Inside an underwater housing, one carrier holds a computer, a modem and a tilting camera ahead of a round power board. It stands out from that board like a bracket whenever the 104.16 mm tube is drawn off. From the board's front face and the tube's axis: four M3 standoffs wait behind the board at 47 radius, on the diagonals, and their screws are driven from the front. The camera's mount, 72 × 48, seats 172.3 ahead, with two screws at x = ±31 on the axis. The computer is 85 × 56 with M2.5 holes 58 × 49 apart, and the modem 64 × 46 with holes 46 × 40 apart for 2.2 mm screws; both have their plugs facing the power board. Wires run forward along the top; the camera's thin lead runs back to the computer low along one side, and must be held there. The boards weigh about 0.1 kg. It is dry inside, and 50 are needed a year.

So many seats in different directions would take several bent or milled pieces. Sintered PA12 makes them in one, with no tool for 50 a year.

The floor is 3 thick and 96 wide, with the computer on top and the modem beneath. Rails along its edges make it 14 deep, against sagging while the tube is off. With the tube on, a front disc of 51.6 radius has 0.5 mm round it and steadies the free end.

At the rear, a 4 mm ring with four posts 7 across stands on the power board. The disc has a slot in line with each post, so a long driver reaches the screws. The ring is open for 22 mm at the top for wires, and the floor is cut away 78 wide behind the boards, which gives plugs room.

Bosses 4 high lift both boards. The computer's are bored 3.5 for metal inserts, since it may come off often; the modem's take thread-forming screws in 1.7 holes.

CAD program (CadQuery, mm):

```python
"""Electronics tray. The tube's axis is the y axis, the front looks to -y and z is up; the power board's front face lies at y = 10.3."""

from math import cos, radians, sin
import cadquery as cq

SIDES = (1, -1)
CORNERS = [(1, -1), (-1, -1), (1, 1), (-1, 1)]
CLEAR = {2: 2.4, 2.5: 2.7, 3: 3.4, 4: 4.5, 5: 5.5, 6: 6.6}  # ISO 273


def polar(radius, count, start=0):
    return [(radius * cos(radians(start + 360 * k / count)), radius * sin(radians(start + 360 * k / count))) for k in range(count)]


def four(x, y):
    return [(sx * x, sy * y) for sx, sy in CORNERS]


TUBE_L = 300
PLUG_L = 19.1
MAIN_Y = -39
TRAY_R = 47
ROD_ANGLE = 45
RODS = polar(TRAY_R, 4, ROD_ANGLE)
BOARD_T = 1.6
FLANGE_IN = MAIN_Y + TUBE_L / 2 - PLUG_L
ROD_L, POWER_R, POWER_NOTCH = 80, 51, (22, 42)
POWER_Y = FLANGE_IN - ROD_L - BOARD_T
TRAY_RING_Y, TRAY_DISC_Y, TRAY_DISC_T, TRAY_DISC_R, TRAY_Z, TRAY_BOSS = -5, -162, 4, 51.6, (-14, -11), 4
COMPUTER_Y = -99.5
HAT_X = -10
HAT_HOLES = four(29, 24.5)  # Raspberry Pi HAT, 58 x 49
MODEM_AT = (12, -92)
MODEM_HOLES = [(x - 6, y) for x, y in four(23, 20)]
MOUNT_SCREWS = polar(31, 2)
TRAY_CLIPS = [(35, -137, 0), (39, -58, 0)]


def block(xs, ys, zs):
    size = [abs(b - a) for a, b in (xs, ys, zs)]
    return cq.Workplane("XY").box(*size, centered=False).translate((min(xs), min(ys), min(zs)))


def rods(d, length, y, points):
    """Round bars along +y from y, at points (x, z)."""
    return cq.Workplane("XZ", origin=(0, y, 0)).pushPoints(points).circle(d / 2).extrude(-length)


def posts(d, height, z, points):
    """Round bars along +z from z, at points (x, y)."""
    return cq.Workplane("XY", origin=(0, 0, z)).pushPoints(points).circle(d / 2).extrude(height)


computer = [(-y, COMPUTER_Y + HAT_X + x) for x, y in HAT_HOLES]
modem = [(MODEM_AT[0] + y, MODEM_AT[1] + x) for x, y in MODEM_HOLES]

tray_ys = (TRAY_DISC_Y, TRAY_RING_Y + TRAY_DISC_T)
opening = block((-39, 39), (-52, 18), TRAY_Z).edges("|Z and <Y").fillet(8)
tray = block((-48, 48), tray_ys, TRAY_Z).cut(opening)
for s in SIDES:  # stiffening rails
    tray = tray.union(block((s * 45, s * 48), tray_ys, (TRAY_Z[0], 0)))

ring = (
    cq.Workplane("XZ", origin=(0, TRAY_RING_Y, 0))
    .circle(POWER_R)
    .circle(43)
    .extrude(-TRAY_DISC_T)
    .cut(block((-POWER_NOTCH[0] / 2, POWER_NOTCH[0] / 2), (TRAY_RING_Y, TRAY_RING_Y + TRAY_DISC_T), (0, POWER_R + 1)))
)
tray = (
    tray.union(ring)
    .union(rods(7, POWER_Y - TRAY_RING_Y, TRAY_RING_Y, RODS))
    .cut(rods(CLEAR[3], POWER_Y - TRAY_RING_Y, TRAY_RING_Y, RODS))
)

window = block((-26, 26), (TRAY_DISC_Y, TRAY_DISC_Y + TRAY_DISC_T), (-20, 36)).edges("|Y").fillet(6)
slots = (  # the driver reaches the tray's screws through these
    cq.Workplane("XZ", origin=(0, TRAY_DISC_Y, 0))
    .polarArray(TRAY_DISC_R, ROD_ANGLE, 360, 4)
    .slot2D(17, 8)
    .extrude(-TRAY_DISC_T)
)
disc = (
    cq.Workplane("XZ", origin=(0, TRAY_DISC_Y, 0))
    .circle(TRAY_DISC_R)
    .extrude(-TRAY_DISC_T)
    .cut(window)
    .cut(slots)
)
tray = (
    tray.union(disc)
    .union(rods(7, 10, TRAY_DISC_Y, MOUNT_SCREWS))
    .cut(rods(2.3, 10, TRAY_DISC_Y, MOUNT_SCREWS))
    .union(posts(7.5, TRAY_BOSS, TRAY_Z[1], computer))
    .union(posts(5.5, TRAY_BOSS, TRAY_Z[0] - TRAY_BOSS, modem))
    .cut(posts(3.5, 7, TRAY_Z[0], computer))
    .cut(posts(1.7, 7, TRAY_Z[0] - TRAY_BOSS, modem))
)

for x, y, z in TRAY_CLIPS:  # hold the camera's lead
    tray = (
        tray.union(block((x - 3, x + 3), (y - 2.5, y + 2.5), (TRAY_Z[1], z + 2.5)))
        .cut(rods(2.2, 5, y - 2.5, [(x, z)]))
        .cut(block((x - 0.6, x + 0.6), (y - 2.5, y + 2.5), (z, z + 3)))
    )

result = tray
```
